Handrails on a walking trainer are set in height by posts that slide in fixed outer tubes. This is the sliding part. Heights are above the floor, at the reference setting.

- Top end at 1,019 mm. A head with a 27.7 mm spigot, 12 mm long, and a 32 mm shoulder sits on it.
- Outer tube: bore 36 mm, closed at 72 mm. A plastic liner of 32.3 mm bore guides the post from 712 to 762 mm.
- Two plastic guide rings of 31.92 mm bore ride on the post, each held by a 4 mm cross pin running left to right, at 352 and 546 mm.
- A sprung 6 mm pin at 735 mm, from front or rear, locks the post: 150 mm up and 250 mm down, in 50 mm steps.
- Load: 740 N down, 140 mm off the axis.
- Hands touch it; it is disinfected often.
- 240 a year.

Paint would scrape off in the liner, so I use polished 304 tube, 32 x 2 mm, sawn and drilled in a jig.

Nine 6.5 mm holes at 50 mm pitch, from 585 to 985 mm, give the steps. They pass through both walls, so one post serves with its pin in front or behind. They also weaken it where it bends most: about 966 mm3 remain, and 740 x 140 / 966 = 107 MPa, against roughly 200 for 304.

The post is 679 mm long, with its foot at 340 mm. Fully lowered, the foot is at 90 mm, 18 mm clear of the closed end. Fully raised, lower guide and liner are still about 230 mm apart, which keeps side forces near 104 / 0.23 = 450 N. Two 4 mm cross holes take the guides' pins.

The part in build123d (millimetres):

```python
"""Inner post."""

import math
from build123d import *

def tan(a): return math.tan(math.radians(a))


PX = (1, 0, 0)
PY = (0, 1, 0)


def hole(at, along, d, depth, **more):
    """A hole from a face. more: tap and tap_depth (d is then the thread), pitch, countersink, ream."""
    return dict(at=at, along=along, d=d, depth=depth, **more)


INNER_D = 32
INNER_WALL = 2
INNER_FOOT = 340
INNER_TOP = 1019
INDEX_Z = 735
INDEX_PITCH = 50
INDEX_STEPS = range(-3, 6)
INDEX_D = 6.5
GUIDE_L = 24
GUIDE_Z = (INNER_FOOT, 534)                          # the lower guide keeps the post from jamming, the upper one from pulling out
GUIDE_PIN_Z = [z + GUIDE_L / 2 for z in GUIDE_Z]     # a pin crosses each guide and the post
INNER_HOLES = [hole((0, -INNER_D / 2, INDEX_Z + k * INDEX_PITCH), PY, INDEX_D, INNER_D) for k in INDEX_STEPS] + [hole((-INNER_D / 2, 0, z), PX, 4, INNER_D) for z in GUIDE_PIN_Z]
LOW = (Align.CENTER, Align.CENTER, Align.MIN)
CUT = Mode.SUBTRACT


def peg(at, along, d, length, mode=Mode.ADD):
    with Locations(Plane(at, z_dir=along)):
        Cylinder(d / 2, length, align=LOW, mode=mode)


def lathe(points, mode=Mode.ADD):
    """Revolves (radius, z) points about z."""
    with BuildSketch(Plane.XZ) as profile:
        Polygon(*points, align=None)
    revolve(profile.sketch, Axis.Z, mode=mode)


def tap_drill(d, pitch=None):
    return round(d - (pitch or {3: 0.5, 4: 0.7, 5: 0.8, 6: 1, 8: 1.2, 10: 1.5}[d]), 2)


def drilled(holes):
    for h in holes:
        at, way = Vector(h["at"]), Vector(h["along"])
        d = tap_drill(h["d"], h.get("pitch")) if "tap" in h else h["d"]
        peg(at - way * 0.5, way, d, h["depth"] + 0.5 + 0.01 * (not h.get("point")), CUT)
        if "tap" in h:
            peg(at - way * 0.5, way, h["d"], h["tap_depth"] + 0.5, CUT)
        if h.get("point"):
            with Locations(Plane(at + way * h["depth"], z_dir=way)):
                Cone(d / 2, 0, d / 2 / tan(59), align=LOW, mode=CUT)
        if "countersink" in h:
            with Locations(Plane(at, z_dir=way)):
                Cone(h["countersink"] / 2, 0, h["countersink"] / 2, align=LOW, mode=CUT)


def round_tube(d, wall, start, end):
    lathe([(d / 2 - wall, start), (d / 2, start), (d / 2, end), (d / 2 - wall, end)])


with BuildPart() as p:
    round_tube(INNER_D, INNER_WALL, INNER_FOOT, INNER_TOP)
    drilled(INNER_HOLES)

result = p.part
```
